The two halves of a vacuum flange clamp are joined at the hinge by a link, and that is your part. It lies in a slot in each half and turns on a pin in each.

The pins are 13.4 mm apart. They are 3.4 mm in diameter but may swell to 3.5 mm when riveted, and the link must still turn freely on them. Each slot is 2.3 mm wide, with its floor 5.0 mm from the pin's axis. The ears around the pins have a radius of 4.6 mm, and the link shouldn't stand out beyond them. Each half folds through about 185 degrees.

When somebody overtightens the clamp, the link is pulled with 2.0 kN. It works in clean-room air up to 150 °C, is wiped with isopropanol and may not rust or be plated. Quantity: 20,000 a year.

The slot allows little more than 2 mm of thickness, so strength has to come from the material. The link is stamped from 2 mm hard 301 stainless strip, which leaves 0.15 mm free on each side.

The ends are round, with a radius of 4.3 mm. That keeps them inside the ears and 0.7 mm clear of the slot floor as the link turns. The 3.6 mm holes leave 0.1 mm of play on a swollen pin.

The weakest section is across a hole: (8.6 - 3.6) x 2 = 10 mm², so 2.0 kN gives 200 MPa. Soft 304 would be about at its yield there; hard 301 has a wide margin.

The shape suits a press tool. The holes are 1.8 times the strip's thickness and the webs beside them are 2.5 mm. Tumbling takes off the burr, and no coating is needed.

The part in OpenSCAD (millimetres):

```openscad
// Link.

$fn = 96;

PIN_PITCH = 13.4;
HINGE_HOLE_D = 3.5;
PIN_PLAY = 0.1;
LINK_W = 8.6;
LINK_T = 2;
LINK_HOLE_D = HINGE_HOLE_D + PIN_PLAY;

module link() {
    linear_extrude(LINK_T, center = true)
        difference() {
            // round ends
            hull()
                for (y = [-1, 1] * PIN_PITCH / 2)
                    translate([0, y]) circle(d = LINK_W);
            for (y = [-1, 1] * PIN_PITCH / 2)
                translate([0, y]) circle(d = LINK_HOLE_D);
        }
}

link();
```
